- Moving end plate of a spring balancer: two nested coil springs push on it, and a rod through their middle holds it back.
- Datum: the rod's end face, on the axis.
- Rod: 44.45 mm, with an M20 thread in its end.
- Outer spring: 28 wire, 224 outside, ends at the datum.
- Inner spring: 18 wire, 150 outside, ends 8 before the datum, on the springs' side.
- Both have ground ends and must stay centred and apart.
- Force: 12 to 31 kN, changing with each stroke of the arm.
- It slides in a rough cast bore of 236 without touching, and air must pass it. Behind the datum 90 mm are free.
- 400 needed per year.

Both springs need a flat to stand on and something to centre them. I turn one disc of C45, 224 across like the outer spring. That leaves a ring gap of 6 to the cast bore, 43 cm² for the air.

One rib does the centring for both. It is 165 outside and 153 inside, so it stands between the springs with 1.5 to spare on either side. It rises 28 from the outer spring's face, a full wire's height, so the end coil can't climb over it. The inner spring's floor is raised by 8.

The rod's end sits in a socket of 44.55, 8 deep, and an M20 screw through the 25 mm floor holds it. At 31 kN the springs' pull alone makes 31,000 / 245 = 127 MPa in the screw, and 78 of these come and go with each stroke. So the screw is of class 12.9 and must be tightened to about 100 kN, which is 408 MPa: the disc then stays pressed on the rod's end, and the thread feels only a part of the swing. Bending across the disc averages about 36 MPa, with more beside the hole.

The model, in FreeCAD:

```python
"""Spring seat. z = 0 is the face under the screw's head; the datum, the rod's end face, lies at z = 25, and the springs stand on the +z side."""

import FreeCAD as App
import Part
from FreeCAD import Vector

CLEAR = {3: 3.4, 4: 4.5, 5: 5.5, 6: 6.6, 8: 9, 10: 11, 12: 13.5, 16: 17.5, 20: 22}


def lathe_piece(profile):
    """A profile of (radius, z) revolved about z."""
    points = [Vector(r, 0, z) for r, z in profile]
    face = Part.Face(Part.makePolygon(points + points[:1]))
    return face.revolve(Vector(0, 0, 0), Vector(0, 0, 1), 360)


CASE_BORE = 236
ROD_D = 44.45
PISTON_D = CASE_BORE - 12
PISTON_T = 25
# step: how far each of its seats is raised
OUTER_SPRING = dict(wire=28, outer=224, coils=7, free=490, step=0)
INNER_SPRING = dict(wire=18, outer=150, coils=11, free=474, step=8)  # together 156 N/mm, and 12 to 31 kN
RIB_D = OUTER_SPRING["outer"] - 2 * OUTER_SPRING["wire"] - 3
RIB_BORE = INNER_SPRING["outer"] + 3
RIB_H = OUTER_SPRING["wire"]
PISTON_FLOOR = PISTON_T + INNER_SPRING["step"]

chamfer = 1
piston_r, rib_r, rib_bore_r = PISTON_D / 2, RIB_D / 2, RIB_BORE / 2
rod_r, screw_r = (ROD_D + 0.1) / 2, CLEAR[20] / 2
top = PISTON_T + RIB_H

# every outer corner is chamfered
PISTON_PROFILE = [
    (piston_r - chamfer, 0),
    (piston_r, chamfer),
    (piston_r, PISTON_T - chamfer),
    (piston_r - chamfer, PISTON_T),
    (rib_r, PISTON_T),
    (rib_r, top - chamfer),
    (rib_r - chamfer, top),
    (rib_bore_r + chamfer, top),
    (rib_bore_r, top - chamfer),
    (rib_bore_r, PISTON_FLOOR),
    (rod_r + chamfer, PISTON_FLOOR),
    (rod_r, PISTON_FLOOR - chamfer),
    (rod_r, PISTON_T),
    (screw_r + chamfer, PISTON_T),
    (screw_r, PISTON_T - chamfer),
    (screw_r, chamfer),
    (screw_r + chamfer, 0),
]

result = lathe_piece(PISTON_PROFILE)
Part.show(result)
```
